Three couplings near the elbow of a robot arm each leave a groove, 12 mm wide, between two bodies 117 mm across. In the groove lies a split steel clamp, 115.2 mm across and 10.6 mm wide. Its halves are 2 mm apart, and its screws sit in open pockets 7.5 mm wide. Dust and splashes must not get into it. Whoever undoes the clamp should be able to slip the cover aside over a body without tools, and back again afterwards. At two of the couplings nothing turns. At the third, the elbow joint's output, the body on one side of the groove turns past the clamp at up to 180 degrees a second, and the cover must not rub on it. With 50 arms a year we need 150.

A plain rubber ring covers gaps and pockets together and needs no fastener, because its own stretch holds it. EPDM stands up to splashes and ageing.

I make the bore 113.4 mm, so on the 115.2 mm clamp it is stretched by 1.6%. To slip it aside over a body it has to stretch by 3.2%, which a hand can do. The width is 11.2 mm: it covers the clamp entirely and leaves 0.4 mm to each side of the groove, so it drops in without catching and, set in the middle, stays clear of the body that turns.

Those 0.4 mm are open, though, so the band alone does not keep dust and splashes out: they can creep down beside the clamp and into the 2 mm between its halves. A wider band would rub on the turning body. So once the clamp is tight, and before the band goes over it, I have the 0.7 mm on each side of the clamp filled with stiff silicone grease, and filled again whenever the clamp has been undone. Mineral grease would swell the EPDM. The outside of the clamp must be wiped dry before the band goes on: only its stretch holds it there, and on grease it could slide against the turning body. The model below is the band alone; a note at its end tells the fitter to grease and to wipe.

The wall is 2.2 mm thick, which bridges the pockets without sagging into them. Since the clamp lies only 0.9 mm below the bodies, the band stands about 1.3 mm proud, and that edge is what a finger takes hold of.

With no features to form, each ring is just a slice off a rubber tube, and no mould is needed.

CAD program (build123d, mm):

```python
"""Medium band."""

import math
from dataclasses import dataclass
from functools import cache
from build123d import *

PITCH = {3: 0.5, 4: 0.7, 5: 0.8, 6: 1.0, 8: 1.25}
TAP_DRILL = {3: 2.5, 4: 3.3, 5: 4.2, 6: 5.0, 8: 6.8}
CLEAR = {3: 3.4, 4: 4.5, 5: 5.5, 6: 6.6, 8: 9.0}
RIM_SLOPE = 16
V_DEPTH = 2.5
BAND_THICK = 1.3
BAND_SEAT = 0.9
STANDOFF = 13
FRICTION = 0.76
DISC_SPRING = 1
NUT_Z = 5
RING = 2
OUTPUT_RING_Z = 8.6
SHAFT_BUSH = (1, 5)
SHAFT_PLAY = 0.015  # on the radius: the hollow shafts are ground to f7, for their plain bushes of ISO 3547
BAND_STRETCH = {True: 0.015, False: 0.01}


@dataclass(frozen=True)
class JointSize:
    """One size of arm joint. z runs along its axis toward the cap, from the axis of the branch, which points along x."""
    name: str
    r: float  # housing
    wall: float
    out: float  # to the middle of the band at the output
    band: float
    branch: float  # to the middle of the band on the branch
    rim: float
    top: float
    cap_screws: tuple  # (angle, length)
    neck: float  # coupling; this and all below
    pilot: float
    clamp_screw: int
    seal: float
    race_r: float  # crossed roller bearing
    race_h: float
    mount_circle: float
    ledge: float
    spline_r: float  # strain wave gear
    spline_h: float
    gear_h: float
    gear_circle: float
    cup_r: float
    wave_h: float
    screw: int
    count: int
    cup_screw: int
    cup_circle: float
    flange_screw: int
    flange_circle: float
    stator_r: float  # motor
    rotor_r: float
    stack: float
    winding: float
    bearing: tuple  # name, bore, outside, width
    tube: float  # hollow shaft, nominal
    tube_bore: float
    tube_seal: float
    star: float  # brake
    spring: tuple  # thickness, free height, newtons as set

    clamped = property(lambda s: s.clamp_screw > 0)
    z_end = property(lambda s: s.band / 2 - s.out)
    z_race = property(lambda s: s.z_end + s.seal + 1)
    z_ledge = property(lambda s: s.z_race + s.race_h)
    z_gear = property(lambda s: s.z_ledge + s.gear_h)
    flange = property(lambda s: s.screw - 0.5)  # thickness of the bearing plate's and the can's flange
    z_stator = property(lambda s: s.z_gear + s.flange + 4)
    z_stator_top = property(lambda s: s.z_stator + s.stack + 2 * s.winding)
    z_rear = property(lambda s: s.z_stator_top + 1)  # undersides of the rotor's bearings
    z_front = property(lambda s: s.z_gear + 1.5)
    z_can = property(lambda s: s.z_rear + s.bearing[3] + 2.1)
    z_nut = property(lambda s: s.z_can + NUT_Z)
    z_star = property(lambda s: s.z_nut - DISC_SPRING - FRICTION - s.star)
    z_clutch = property(lambda s: s.z_star - FRICTION)
    z_bush = property(lambda s: s.z_can - SHAFT_BUSH[1] - 1)
    z_wave = property(lambda s: s.z_gear - 3 - s.wave_h)  # the rotor shaft's end
    z_shaft_top = property(lambda s: s.z_can + OUTPUT_RING_Z + RING)
    z_board = property(lambda s: s.z_can + STANDOFF)
    tube_ground = property(lambda s: s.tube - 2 * SHAFT_PLAY)
    journal = property(lambda s: s.bearing[1] / 2)
    seat = property(lambda s: s.bearing[2] / 2)
    can_r = property(lambda s: s.stator_r + 2.5)
    cap_circle = property(lambda s: s.r - s.wall - 1.6)
    dowel_r = property(lambda s: s.pilot + 5)
    clamp_r = property(lambda s: s.neck + V_DEPTH + 0.9 + CLEAR[s.clamp_screw] / 2)
    clamp_seat = property(lambda s: 3 * s.clamp_screw + 1)  # of the screw's head, from the split

    def rim_z(self, x):
        return self.rim + x * math.tan(math.radians(RIM_SLOPE))


MEDIUM = JointSize("Medium", r=58.5, wall=4, out=68, band=12, branch=69, rim=47, top=75,
                   cap_screws=((45, 16), (-45, 16), (135, 30), (-135, 30)),
                   neck=45, pilot=36, clamp_screw=4, seal=4, race_r=54, race_h=15, mount_circle=49.5, ledge=10,
                   spline_r=42.5, spline_h=16, gear_h=37, gear_circle=37.5, cup_r=32, wave_h=10, screw=4, count=8,
                   cup_screw=6, cup_circle=15, flange_screw=6, flange_circle=24.5,
                   stator_r=31, rotor_r=21, stack=28, winding=4, bearing=("6804", 20, 32, 7),
                   tube=14, tube_bore=12.29, tube_seal=20, star=1.9, spring=(0.8, 1.55, 580))


@cache
def hole_shape(d, depth, kind, through, sink):
    """Along z from its mouth. A blind thread has three pitches of core hole under it."""
    r, end = d / 2, depth + 0.5 * through
    mouth = [(sink / 2, -1), (sink / 2, 0), (r, sink / 2 - r)] if sink else [(r, -1)]
    floor = [(TAP_DRILL[d] / 2, end), (TAP_DRILL[d] / 2, end + 3 * PITCH[d]), (0, end + 3 * PITCH[d])] if kind == "tap" and not through else [(0, end + 0.3 * d * (kind == "point"))]
    return Solid.revolve(Face(Wire.make_polygon([(x, 0, z) for x, z in [(0, -1), *mouth, (r, end), *floor]])), 360, Axis.Z)


def drill(holes):
    """Cuts the holes into the part that is being built, one size at a time."""
    for size in dict.fromkeys((h.d, h.kind) for h in holes):
        add([hole_shape(h.d, h.depth, h.kind, h.through, h.sink).moved(Plane(h.at, z_dir=h.along).location) for h in holes if (h.d, h.kind) == size], mode=Mode.SUBTRACT)


def outline(points, plane=Plane.XY):
    """A closed sketch through (u, v) corners. A third number rounds the corner, or chamfers it if it is negative."""
    with BuildSketch() as sketch:
        with BuildLine():
            Polyline([p[:2] for p in points], close=True)
        make_face()
        for u, v, size in (p for p in points if len(p) > 2):
            corner = sketch.vertices().sort_by_distance((u, v, 0))[0]
            fillet(corner, size) if size > 0 else chamfer(corner, -size)
    face = sketch.face()
    return plane * (face if face.normal_at().Z > 0 else -face)


def half_section(points):
    return outline(points, Plane.XZ)


def ring(inner, outer, z0, z1, edge=0):
    """The half section of a plain ring, with its edges broken if edge is given."""
    return [(r, z, -edge) if edge and r else (r, z) for r, z in ((inner, z0), (outer, z0), (outer, z1), (inner, z1))]


def turned(points, holes=()):
    with BuildPart() as piece:
        revolve(half_section(points), Axis.Z)
        if holes:
            drill(holes)
    return piece.part


def band_bore(s):
    return round((s.r - BAND_SEAT) * (1 - BAND_STRETCH[s.clamped]), 1)


@cache
def band(s):
    """The rubber band that covers a coupling. It is drawn unstretched, so its bore lies in its seat."""
    return turned(ring(band_bore(s), s.r - BAND_SEAT + BAND_THICK, 0.4 - s.band / 2, s.band / 2 - 0.4))


# Fitting, each time the clamp has been tightened: fill the 0.7 mm on each side of it with stiff silicone grease (mineral grease swells EPDM),
# wipe its outside dry, then slip the band over it.
result = band(MEDIUM)
```
